Each rudder of a submarine model is turned by a pushrod between two equal levers, one on the rudder's shaft and one on the actuator's. Sixteen levers are needed a year.

- Shafts: 12 mm across, each with a flat 5 mm from its centre and 8 mm long. The lever must not slip, even if it works loose.
- Pushrod: a ball end 9 mm wide with a 6 mm bore, held by an M6 screw from the far side.
- Torque: 5 N m rated, 11 N m peak.
- Travel: ±30°. At 35° the actuator's lever must meet two 6 mm stop pins. They stand 21 mm from the shaft's centre, 63.4° either side of the lever's middle position.
- The rudder's lever works inside a 124 mm bore, 30 to 42 mm from the bore's axis.
- Under water. Fitted and removed with hex keys alone.

The stop pins set the arm's width. At 21 mm radius, a 14 mm arm meets a 6 mm pin when their centres are asin(10/21) = 28.4° apart, and 63.4 − 28.4 gives the 35° asked for.

The arm is 28 mm long. Its far corner then stays about 55 mm from the bore's axis, inside the 62 mm available. At peak torque the rod pulls across the arm with 11/0.028 = 393 N. Where the arm leaves the 22 mm hub that bends it to 17 MPa, so 12 mm aluminium plate is ample. I laser-cut it, drill and tap it, and anodise it.

The hub is slit 1.5 mm wide and closed by one M6 screw, 8.1 mm from the shaft's centre. The screw lies across the flat with 0.1 mm to spare and cuts into the shaft's full circle. Friction takes the normal load, and if the clamp loosens, the screw itself still stops the shaft from turning.

The part in CadQuery (millimetres):

```python
"""Rudder lever."""

import math

import cadquery as cq

STOCK_D = 12
LEVER_T = 12
LEVER_HUB_D = 22
LEVER_LUG, LEVER_SLIT, PINCH_Y = 14, 1.5, -8.1  # the pinch bolt lies across the shaft's flat
RUDDER_LEVER = (28, 14)
CLEARANCE = {2: 2.4, 2.5: 2.9, 3: 3.4, 4: 4.5, 5: 5.5, 6: 6.6, 8: 9, 10: 11}

PINCH_SEAT = cq.Plane(
    origin=(LEVER_HUB_D / 2, PINCH_Y, LEVER_T / 2), xDir=(0, -1, 0), normal=(1, 0, 0)
)


def bore(d, depth, mouth):
    """A hole's tool that goes down from the plane given."""
    return cq.Workplane(mouth).circle(d / 2).extrude(-depth)


def lever(arm, width):
    """Its slit hub is drawn shut on the shaft."""
    hub_r = LEVER_HUB_D / 2
    neck_y = math.sqrt(hub_r**2 - (width / 2) ** 2)
    part = (
        cq.Workplane("XY")
        .moveTo(0, -LEVER_LUG)
        .hLineTo(hub_r)
        .vLineTo(0)
        .tangentArcPoint((width / 2, neck_y), relative=False)
        .vLineTo(arm)
        .tangentArcPoint((0, arm + width / 2), relative=False)
        .mirrorY()
        .extrude(LEVER_T)
    )
    part = part.edges("|Z").filter(lambda e: 1 < e.Center().y < hub_r).fillet(6)
    part = part.edges("|Z").edges("<Y").fillet(3)
    part = part.cut(cq.Workplane("XY").circle(STOCK_D / 2).extrude(LEVER_T))
    part = part.edges("%CIRCLE").filter(lambda e: e.IsClosed()).chamfer(0.4)
    part = part.cut(cq.Workplane("XY").center(0, arm).circle(6 / 2).extrude(LEVER_T))
    part = part.cut(bore(6, LEVER_HUB_D, PINCH_SEAT))
    part = part.cut(bore(CLEARANCE[6], LEVER_HUB_D / 2, PINCH_SEAT))
    slit = (
        cq.Workplane("XY")
        .box(LEVER_SLIT, LEVER_LUG, LEVER_T, centered=(True, False, False))
        .translate((0, -LEVER_LUG, 0))
    )
    return part.cut(slit)


result = lever(*RUDDER_LEVER)
```
